The nose of a robot cleaner rests on one swivelling caster. Design the roller that runs in its fork.

1. It turns on a fixed 3 mm steel pin, 10 mm above the floor.
2. The fork's cheeks are 14.8 apart. A cross wall stands 10.8 ahead of the pin's axis.
3. The swivel axis is upright and passes 6 mm ahead of the pin, so the roller must swing round easily when the robot reverses or turns on the spot.
4. Load up to 7 N, speed 0.3 m/s, on tiles, wood and rugs, with grit and hair about. No grease.
5. It must not rattle sideways.
6. 60,000 a year.

A flat tread would scrub along its whole width each time the caster swings round. I give the roller a barrel shape: 10 in radius at the crown, falling to 8 near the ends, so on a hard floor it turns on a small spot.

Nylon runs dry on a steel pin, and the pressure is tiny: 7 N / (3 × 14.4) = 0.16 MPa. The bore is 3.16, loose enough to keep turning with some grit in it. The hub is 14.4 long, which leaves 0.2 at each cheek.

Solid, it would be a lump 8 mm thick between bore and tread, slow to cool and prone to sink. I hollow it from both ends, down to a 2 mm web in the middle. The mould parts at the crown, where both halves of the barrel draw freely.

The model, in build123d:

```python
"""Caster roller, modelled on end: the pin's axis is z, and the crown lies at z = 0."""

from build123d import *

CASTER_R = 10
FORK_GAP = 7.3

half = FORK_GAP - 0.1
with BuildPart() as roller:
    with BuildSketch(Plane.XZ):
        with BuildLine():
            ThreePointArc((CASTER_R - 2, -half + 0.4), (CASTER_R, 0), (CASTER_R - 2, half - 0.4))
            Polyline((CASTER_R - 2, half - 0.4), (6.8, half - 0.4), (6.7, 1), (3.3, 1), (3.2, half), (1.58, half), (1.58, -half), (3.2, -half), (3.3, -1), (6.7, -1), (6.8, -half + 0.4), (CASTER_R - 2, -half + 0.4))
        make_face()
    revolve(axis=Axis.Z)

result = roller.part
```
